- Job: in a walking robot's knee, turn the ankle drive's torque into push and pull on a link that tilts the foot.
- Datum: the shaft's axis and the link's mid-plane, square to it.
- Shaft: steel hexagon, 16.96 mm across flats and 31.8 mm long, centred on the mid-plane.
- Link: its eye is 12 mm thick and 24 mm across, and turns on a 12 mm pin, 76 mm from the shaft's axis. This part holds the pin.
- Motion: the link swings from 11.5° on one side of square to the arm to 63.5° on the other, where it lies back toward the shaft.
- Room on the outboard side: a bush face at 16 mm from the mid-plane, and screw heads on an 88 mm circle that reach to 13.5 mm.
- Load: 204 N m peak either way; up to 6.0 kN at the pin.
- Indoors, dry. 100 a year.

The link must be held on both sides, or 6 kN would twist the arm, so I make a fork. Its slot is 12.6 mm wide for the 12 mm eye, and its cheeks are 6.7 mm each. That makes 26 mm in all, 0.5 mm clear of the screw heads.

The slot runs back to 24 mm from the shaft's axis, because the link folds in toward the shaft. At that root the cheeks are 32 mm deep. The force square to the arm is 204 / 0.076 = 2.7 kN, and 52 mm out it bends them to about 62 MPa. Milled 7075-T6 carries that easily and keeps the part light.

The hub is 31.8 mm long, to use the whole hexagon, and is broached to 17 mm. A set screw on one flat stops it sliding. The pin's bore is stepped, 11.93 then 9.96 mm, so a shouldered pin presses in from one side and stops at the far cheek.

CAD program (CadQuery, mm):

```python
"""Ankle crank."""

import math
import cadquery as cq

LEAD = 0.5  # lead-in chamfer of bores and spigots
RUNNING = 0.03


def polar(r, degrees, u=0, v=0):
    return u + r * math.cos(math.radians(degrees)), v + r * math.sin(math.radians(degrees))


FORK_PLAY = 0.3
PIN_D = 12
PIN_PRESS = 0.04
PIN_TIP = 10
PIN_SEATS = (PIN_D - RUNNING - PIN_PRESS, PIN_TIP - PIN_PRESS)

CRANK_HALF = 13
CRANK_HUB = 15.9
SHAFT_HEX = 17
LEVER = 76
LINK_HALF = 6
CRANK_CHEEK = CRANK_HALF - LINK_HALF - FORK_PLAY

HUB_R = 18
TIP_R = 11
tangent = math.degrees(math.acos((HUB_R - TIP_R) / LEVER))

crank = (
    cq.Workplane("YZ")
    .moveTo(*polar(HUB_R, tangent))
    .threePointArc((-HUB_R, 0), polar(HUB_R, -tangent))
    .lineTo(*polar(TIP_R, -tangent, LEVER))
    .threePointArc((LEVER + TIP_R, 0), polar(TIP_R, tangent, LEVER))
    .close()
    .extrude(CRANK_HALF, both=True)
)
hub = cq.Workplane("YZ").circle(24 / 2).extrude(CRANK_HUB, both=True)
fork = (
    cq.Workplane("XY")
    .box(2 * (LINK_HALF + FORK_PLAY), 100 - 24, 40)
    .edges("|Z")
    .fillet(5.5)
    .translate((0, (24 + 100) / 2, 0))
)
shaft = cq.Workplane("YZ").polygon(6, 2 * SHAFT_HEX / math.sqrt(3)).extrude(CRANK_HUB, both=True)
crank = crank.union(hub).cut(fork).cut(shaft)

# For a link pin, which is pressed in until its shoulder meets the far cheek.
crank = (
    crank.copyWorkplane(cq.Workplane("YZ", origin=(CRANK_HALF, 0, 0)))
    .pushPoints([(LEVER, 0)])
    .cskHole(PIN_SEATS[0], PIN_SEATS[0] + 2 * LEAD, 90, depth=2 * CRANK_HALF - CRANK_CHEEK)
    .pushPoints([(LEVER, 0)])
    .hole(PIN_SEATS[1])
)

crank = (
    crank.copyWorkplane(cq.Workplane("XY", origin=(0, 0, 19)))
    .pushPoints([(0, 0)])
    .hole(5, 11)
)

result = crank
```
